- Carries a power board on the floor of a small aircraft.
- Board: 29 x 58 x 1.6 mm with four 2.2 mm holes at 22 x 51 mm. With its parts it weighs 30 g at most.
- Thick wires are soldered through it, so their ends need at least 4 mm between board and floor.
- Floor: thin plywood with a cooling opening, 11 x 38 mm, under the board and 6 mm to one side of its middle. Nothing may stick out below the floor.
- Landing shock: about 50 g, or 15 N on the board.
- The board must come off for repair, from above, several times in its life.
- Air should reach the board's underside.
- 150 a year.

Four loose spacers would have to be set out one by one on thin plywood. I join them with a flat ring, so the hole pattern is right as made and the mount goes down in one piece. It is printed in PA12, since 150 a year does not pay for a mould.

The ring is 1 mm thick and 5 mm wide, 27 x 56 mm outside, and stays within the board's outline. One side bridges part of the floor's opening, which leaves about 600 mm² of glue face, ample for 15 N. Its open middle lets air from the floor's opening reach the board.

The four posts are 4.8 mm across and hold the board 5 mm above the floor. Their 1.6 mm pilot holes suit 2 mm thread-forming screws. A 6 mm screw enters 4.4 mm beyond the board and stops above the floor. The nylon thread takes the few removals asked for.

The part in build123d (millimetres):

```python
"""Board mount."""

from build123d import *

BOARD_LIFT = 5
BOARD_HOLES = (22, 51)
PILOT = 1.6  # for the 2 mm thread-forming screws
BOTTOM = (Align.CENTER, Align.CENTER, Align.MIN)

with BuildPart() as mount:
    with BuildSketch():
        RectangleRounded(BOARD_HOLES[0] + 5, BOARD_HOLES[1] + 5, 2.5)
        RectangleRounded(BOARD_HOLES[0] - 5, BOARD_HOLES[1] - 5, 2, mode=Mode.SUBTRACT)
    extrude(amount=1)
    with GridLocations(*BOARD_HOLES, 2, 2):
        Cylinder(2.4, BOARD_LIFT, align=BOTTOM)
        Cylinder(PILOT / 2, 2 * BOARD_LIFT, mode=Mode.SUBTRACT)

result = mount.part
```
